Two of these pins stand in a centrifuge's drive head. Each is the pivot of a locking pawl, and its upper end drives the rotor. Measure heights from the ledge that the pawls lie on.

Below the ledge the head has holes of 3.98 mm, 11 mm deep, at 11.5 mm from the spin axis. The pawl, with a 4.1 mm bore, fills the first 6 mm above it, and a cap with a 4.1 mm hole lies over that. The rotor's hub comes down with a ring of 4.3 mm holes. Their funnels open at height 11.5, 8 mm wide, with an included angle of 60 degrees.

One pin must reach height 23 and the other 20, so that the higher one alone turns the free spindle into line. The rotor's knob starts at height 24.

A 2 kg rotor lands on the points many times a day. Torque is up to 1 N m, and one pin may have to take it all. Spills occur. 6,000 a year.

Both heights come from one pin, 30 mm long. Pressed 7 mm deep it stands 23 mm high, and pressed 10 mm deep it stands 20 mm. That saves a second part.

If one pin takes all the torque, it carries 1,000 / 11.5 = 87 N. With the force as much as 20 mm above the ledge, the 4 mm section sees 87 × 20 / 6.3 = 276 MPa. Stainless 420, hardened to 48 HRC, bears that easily. It also resists wear from the pawl and from rotors landing on the point.

The point has the funnels' own 60 degree angle and ends in a flat only 0.2 mm across, so it slides down a funnel's wall and has almost no face to rest on.

The pin is turned, hardened and then ground, because the press fit is only 0.02 mm and the pawl turns on the same diameter. A slim chamfer at the foot, 0.3 mm deep and 0.8 mm long, starts it in its hole.

The part in FreeCAD (millimetres):

```python
"""Drive pin. The pawl's pivot. Its point slides into the nearest funnel of the hub, and turns the spindle into line.

z = 0 is the pin's foot, which lies 7 or 10 mm below the ledge; the point is up."""

import math

import FreeCAD as App
import Part
from FreeCAD import Vector


def slope(angle):
    return math.tan(math.radians(angle))


PIN_D = 4
PIN_L = 30
PIN_POINT = 30


PIN_TIP = [(0.1, PIN_L), (PIN_D / 2, PIN_L - (PIN_D / 2 - 0.1) / slope(PIN_POINT))]
PIN_FOOT = [(PIN_D / 2 - 0.3, 0), (PIN_D / 2, 0.8)]
profile = [(0, PIN_L), *PIN_TIP, *PIN_FOOT[::-1], (0, 0)]

points = [Vector(x, 0, z) for x, z in profile]
face = Part.Face(Part.makePolygon(points + points[:1]))

result = face.revolve(Vector(0, 0, 0), Vector(0, 0, 1), 360)
Part.show(result)
```
